- Ties the two legs at one end of a games table, so that they can't rack sideways.
- The legs' inner faces are parallel and 654 mm apart. Each leg is 152 mm wide, measured level, and leans 15.5 degrees in its own plane; the panel leans with them.
- The panel's middle sits about 460 mm above the floor. The cabinet begins at 670 mm.
- A stretcher covers the inner 54 mm of each leg's face over the top 150 mm below the cabinet; keep off it.
- Sheet-steel angles will join panel and legs, with 3.5 mm screws reaching 14.5 mm into the panel, 15 mm from its ends.
- Load: when shoved, the table slides at about 270 N, so each pair of legs takes 135 N sideways at the floor.
- In plain view, indoors. 10,000 a year.

Each leg sees about 67 N at the floor, 0.46 m below the panel's middle, or 31 Nm. The cabinet holds the leg's top with the same force the other way, 0.21 m above the panel's middle; taking that joint as a hinge, this adds 14 Nm and makes 45 Nm. The panel answers with a pair of forces at its upper and lower angles, so height matters more than thickness. At 300 mm high I can set the angles 230 mm apart, and each then carries about 196 N, which is modest for a screw in the face of a board.

The panel is 18 mm foil-faced MDF, which matches visible furniture and leaves 3.5 mm beyond the screw tips. It is a plain rectangle of 654 × 300 mm, so a panel saw cuts it and no router time is needed. The cut edges are painted.

Four 2.5 mm pilot holes, 15 mm from the ends, place the angles and keep the board from splitting.

The part in CadQuery (millimetres):

```python
"""Leg panel, drawn lying flat about its middle: x runs from leg to leg, and z = 0 is the face that takes the angles, toward the table's middle."""

import cadquery as cq

WIDTH = 740
BOARD = 18
SHEET = 1.5
ANGLE_HOLE = 15
PILOTS = {"Screw": (2.5, 16)}  # drill, screw's length
LEG_T = 25
PANEL_H = 300
PANEL_BRACKET_PITCH = 230
SIDE_Y = WIDTH / 2 - BOARD  # inner face of the cabinet's side, which the leg lies against
LEG_Y = SIDE_Y - LEG_T

drill, length = PILOTS["Screw"]

panel = cq.Workplane("XY").workplane(offset=-BOARD).box(2 * LEG_Y, PANEL_H, BOARD, centered=(True, True, False))

# A pilot hole for each screw that ends in the board.
panel = (
    panel.faces(">Z")
    .workplane(origin=(0, 0, 0))
    .rarray(2 * (LEG_Y - ANGLE_HOLE), PANEL_BRACKET_PITCH, 2, 2)
    .hole(drill, length - SHEET)
)

result = panel
```
